One end of a camera's tilt axis has no motor, only a plain ball bearing, and video leaves through its middle. We need the stub shaft for it, 12 a year.

Datum: the face against the cradle plate, z toward the bearing. The plate has a 28 mm pilot hole, six holes for M4 on a 41 mm circle, every 60° from 0°, and a hole for a 3 mm dowel on the same circle at 150°, all counted about z. The bearing is 30 × 47 × 9 and sits from z = 38 to 47; its outer ring floats. The fixed housing round the shaft has a 60 mm bore from z = 1 to 28, then 43 mm up to the bearing.

A video rotary joint, 12.5 mm across and 46 long, goes in from the plate's side. Its 26 mm flange seats at z = -2 with two M2.5 screws on a 20 mm circle, at 120° and 300° so that its lead meets a groove in the plate, and must keep rain out. Radial load: 103 N.

The load is light: 103 N at 42.5 mm is 4.4 N·m. The bearing floats and needs no nut, so the shaft needs no steel thread. I turn it from 6061 bar and drill the flange on the mill.

The flange is 59 mm across, so it fills the housing's mouth with 0.5 mm of gap all round. It is 6 mm thick, which gives the M4 threads one and a half diameters. A 2 mm pilot centres the shaft in the plate, and its end face seats the rotary joint's flange, which closes the bore.

Behind the flange the body is 34 mm across and forms the bearing's shoulder; the seat is 30.01 mm for a press fit. The bore is 13 mm through the flange, close round the joint, and 22 mm beyond it to save weight.

CAD program (build123d, mm):

```python
"""Idler shaft. The face against the plate, z = 0 in the brief, lies at z = 14 here."""

import math
from types import SimpleNamespace
from build123d import *

THREAD = {2.5: (0.45, 2.9, 4.5, 2), 3: (0.5, 3.4, 5.5, 2.5), 4: (0.7, 4.5, 7, 3), 5: (0.8, 5.5, 8.5, 4), 8: (1.25, 9, 13, 6)}
LEAD = 0.5  # lead-in chamfers
PRESS = 0.02  # holes of pressed m6 dowels are reamed under by this
BEARING_D = 30
BEARING_B = 9
SHOULDER_D = 35
SHAFT_BORE = 22
RING_T, BOARD_T, LOW_POST, HIGH_POST = 2, 1.6, 6, 12
NUT_T = 5.5
ENCODER_SEAT = 0.4
CAP_SPIGOT = 4
FLANGE_R = 20.5
FLANGE_ANGLES = range(0, 360, 60)
DOWEL_ANGLE = 150
PILOT_D = 28
PILOT_H = 2
ROTARY_D = 12.5
ROTARY_SCREW_R = 10


def drive_sizes(od, motor, stack, coil, gap_d, bore, flange, lead_r, mouth=0, board=True):
    """Stations along a drive unit, from the sizes of its motor."""
    s = SimpleNamespace(od=od, motor=motor, stack=stack, coil=coil, gap_d=gap_d, bore=bore, flange=flange, lead_r=lead_r, mouth=mouth, driven=board)
    s.stator = flange + 1.5 + coil
    s.floor = s.stator + stack + coil + 2.5
    s.deck = s.floor + 1.5 + 2 * BEARING_B
    s.seat = s.deck - (2 * BEARING_B if board else BEARING_B + 1)
    s.arm = s.deck - 9.5
    s.board = s.deck + RING_T + LOW_POST
    s.cap = (s.board + BOARD_T if board else s.deck + RING_T) + HIGH_POST
    s.rim = s.cap + CAP_SPIGOT - 0.2
    s.end = s.deck + NUT_T - ENCODER_SEAT - 0.2
    return s


HUB = drive_sizes(od=66, motor=60, stack=25, coil=4.5, gap_d=43, bore=33, flange=4, lead_r=26.5)  # roll and tilt
IDLER = drive_sizes(HUB.od, HUB.motor, HUB.stack, HUB.coil, 0, 0, HUB.flange, 0, mouth=15, board=False)
IDLER_FLANGE_T = 6
GROOVE_ANGLE = 150
DOWN = (Align.CENTER, Align.CENTER, Align.MAX)


def polar(r, *angles):
    return [(r * math.cos(math.radians(a)), r * math.sin(math.radians(a))) for a in angles]


def under(points, z):
    return [Pos(x, y, z) * Rot(180, 0, 0) for x, y in points]


def steps(*rows):
    """A turned contour as (radius, z), from rows of (diameter, from, to) with optional chamfers at both ends (negative in a bore)."""
    points = []
    for d, z0, z1, *edge in rows:
        a, b = edge or (0, 0)
        points += [(d / 2 - a, z0), (d / 2, z0 + abs(a)), (d / 2, z1 - abs(b)), (d / 2 - b, z1)]
    return list(dict.fromkeys(points))


def turned(outside, inside):
    with BuildSketch(Plane.XZ) as section:
        Polygon(*outside, *inside[::-1], align=None)
    revolve(section.sketch, Axis.Z)


def bore(places, d, depth):
    with Locations(*places):
        Cylinder(d / 2, depth, align=DOWN, mode=Mode.SUBTRACT)


def tapped(places, m, depth):
    """Blind threads, with the tap drill's run-out under them."""
    bore(places, m, depth)
    bore(places, m - THREAD[m][0], depth + 1.6 * THREAD[m][0])


FLANGE_HOLES = polar(FLANGE_R, *FLANGE_ANGLES)
DOWEL = polar(FLANGE_R, DOWEL_ANGLE)


def shaft_flange(depth, z=-1):
    bore(under(FLANGE_HOLES, z), 4, depth)
    bore(under(DOWEL, z), 3 - PRESS, depth)


IDLER_FACE = IDLER.mouth - 1
IDLER_SHAFT = (steps((PILOT_D - 0.03, IDLER_FACE - PILOT_H, IDLER_FACE, LEAD, 0), (IDLER.motor - 1, IDLER_FACE, IDLER_FACE + IDLER_FLANGE_T, LEAD, 0),
                     (SHOULDER_D - 1, IDLER_FACE + IDLER_FLANGE_T, IDLER.seat + 0.5), (BEARING_D + 0.01, IDLER.seat + 0.5, IDLER.deck - 0.5, 0, LEAD)),
               steps((ROTARY_D + 0.5, IDLER_FACE - PILOT_H, IDLER_FACE + IDLER_FLANGE_T), (SHAFT_BORE, IDLER_FACE + IDLER_FLANGE_T, IDLER.deck - 0.5, 0, -1)))
ROTARY_SEAT = Pos(0, 0, IDLER_FACE - PILOT_H) * Rot(0, 0, 180 - GROOVE_ANGLE)
ROTARY_SCREWS = polar(ROTARY_SCREW_R, 90, 270)

with BuildPart() as part:
    turned(*IDLER_SHAFT)
    shaft_flange(IDLER_FLANGE_T, IDLER_FACE)
    tapped(ROTARY_SEAT * under(ROTARY_SCREWS, 0), 2.5, 5)

result = part.part
```
